At the front of each track of a toy vehicle a free wheel turns the track round. Design that wheel.

Measured outward from the track's middle plane:
- it turns on a fixed steel pin of 2.5 mm, whose 4.4 mm head has its underside at +2.6 and is 1 mm thick;
- the frame's boss, 6.8 mm in diameter, ends at -5.2; the rest of the frame lies beyond -12.8.

The track is 24 mm wide. The inner face of its band must run at a radius of 20.75 mm. It carries cogs 1.3 mm high from 6 to 12 mm off the middle, and central guide lugs 4.6 mm high and up to 6.6 wide, which must keep the track in place.

Radial load is up to 8 N at 1,100 rpm, with dust and no upkeep. The head must not catch on furniture. Yearly need: 200,000.

A plain bore on the steel pin is enough: 8 N over 2.5 x 7.4 mm is 0.43 MPa. That bore decides the material, PA6, which wears well against steel. It is 2.65 mm wide and runs from -5 to +2.4, so the wheel has 0.4 mm of end play between boss and pin head. The head lies sunk in a 4.8 mm hole.

The band can't rest on its cogs without bumping. I let it run on two narrow flanges, 3.8 to 5 mm off the middle, in the bare strip between lugs and cogs. They stand at radius 20.75; outside them the drum drops by 1.3 to 19.45 mm, to make room for the cogs. The 7.6 mm groove between the flanges guides the lugs.

The wheel is injection moulded as two open dishes with rims of 1.2 mm, with cheeks for the groove and four webs across it. Two hollow pegs on the flat outer face complete it.

The outer face lies flat at +5, and the inner one is as plain. A solid dome 1.6 mm high would thicken the outer cheek from 1.2 mm at its edge to 3.4 mm at the hub, and a pad 2 mm high on the inner cheek would make 3.5 mm with it. Beside walls of 1.2 mm, such lumps of PA6 get sink marks and voids. Flat, both cheeks are 1.2 to 1.8 mm thick, and the pin's head still lies 1.4 mm deep. The pegs' holes go right down to the cheek's face, so that no lump lies under them. The hub's 3 mm round the pin can stay, as it is small and hidden in the groove.

CAD program (CadQuery, mm):

```python
"""Idler."""

import math
import cadquery as cq

DRAFT, LEAST_DRAFT = 1, 0.6
PIN_PLAY = 0.15
BAND_R = 20.1
TRACK_GRIP = 0.65  # the wheel stands so far out beyond the free track's inner face, at BAND_R, and so keeps the track stretched
COG_H = 1.3
LUG_H = 4.6
WHEEL_W, WHEEL_WALL, GROOVE_W, GROOVE_DRAFT = 23, 1.2, 7.6, 2
DISH_Z = GROOVE_W / 2 + WHEEL_WALL
FLANGE_R, DRUM_R = BAND_R + TRACK_GRIP, BAND_R - COG_H + TRACK_GRIP
WHEEL_HUB_D, WEB_T = 8.6, 1.4
PEG_D = 5
PEG_HOLE_D = 2.4
PEG_R = 13.3
PEG_TOP = 10.5
IDLER_PEGS_AT = 34
IDLER_HOLE_D = 4.8
IDLER_SEAT = 2.4
WHEEL_PIN_D = 2.5


def lean(height, angle=DRAFT):
    return height * math.tan(math.radians(angle))


def turned(corners):
    """A round piece from half of its section, (radius, z)."""
    return cq.Workplane("XZ").polyline(corners).close().revolve(360, (0, 0, 0), (0, 1, 0))


def drum_half(drum_r, flange_r, width, hub_r):
    """From the groove's floor out to the rim, and back into the dish."""
    groove, rim = GROOVE_W / 2, width / 2
    inside = drum_r - WHEEL_WALL
    return [
        (hub_r, groove - lean(flange_r - hub_r, GROOVE_DRAFT)),
        (flange_r, groove),
        (flange_r - 0.05, DISH_Z),
        (drum_r, DISH_Z),
        (drum_r - lean(rim - DISH_Z), rim),
        (inside, rim),
        (inside - lean(rim - DISH_Z), DISH_Z),
    ]


def wheel_blank(drum_r, flange_r, width, hub_d):
    """Two dishes back to back, joined across the lugs' groove by the hub. Their faces are flat, which keeps the cheeks thin."""
    half = drum_half(drum_r, flange_r, width, hub_d / 2)
    reach = BAND_R - LUG_H - 0.8
    soft = (half[2][0], half[-1][0])  # radii of the flange's outer edge and of the dish's corner
    blank = (
        turned(half + [(0, DISH_Z), (0, -DISH_Z)] + [(r, -z) for r, z in half[::-1]])
        .edges("%CIRCLE")
        .filter(lambda e: min(abs(e.radius() - r) for r in soft) < 0.01)
        .fillet(0.6)
        .faces("<Z or >Z")
        .edges("%CIRCLE")
        .fillet(0.4)
    )

    # four webs in the groove
    web_z = GROOVE_W / 2 + 0.3
    tip = WEB_T / 2 - lean(reach, LEAST_DRAFT)
    webs = (
        cq.Workplane("XY")
        .polyline([(-reach, -tip), (0, -WEB_T / 2), (reach, -tip), (reach, tip), (0, WEB_T / 2), (-reach, tip)])
        .close()
        .extrude(web_z, both=True)
        .union(cq.Workplane("XY").box(WEB_T, 2 * reach, 2 * web_z))
    )
    return blank.union(webs)


def hollow_peg(at):
    """Hollow right down to the cheek's face."""
    foot = DISH_Z - 0.2
    spread = lean(PEG_TOP - foot)
    return turned([
        (PEG_HOLE_D / 2, PEG_TOP),
        (PEG_HOLE_D / 2 - spread, foot),
        (PEG_D / 2 + spread, foot),
        (PEG_D / 2, PEG_TOP),
    ]).translate((*at, 0))


wheel = wheel_blank(DRUM_R, FLANGE_R, WHEEL_W, WHEEL_HUB_D)

for way in (-1, 1):
    angle = math.radians(IDLER_PEGS_AT)
    wheel = wheel.union(hollow_peg((way * PEG_R * math.cos(angle), way * PEG_R * math.sin(angle))))

# the pin's bore, with a lead-in at the seat, and the wider hole above it
pin_r, lead = (WHEEL_PIN_D + PIN_PLAY) / 2, 0.3
bore = turned([
    (0, -DISH_Z),
    (pin_r, -DISH_Z),
    (pin_r, IDLER_SEAT - lead),
    (pin_r + lead, IDLER_SEAT),
    (IDLER_HOLE_D / 2, IDLER_SEAT),
    (IDLER_HOLE_D / 2 + lean(WHEEL_W / 2 - IDLER_SEAT), WHEEL_W / 2),
    (0, WHEEL_W / 2),
])

result = wheel.cut(bore)
```
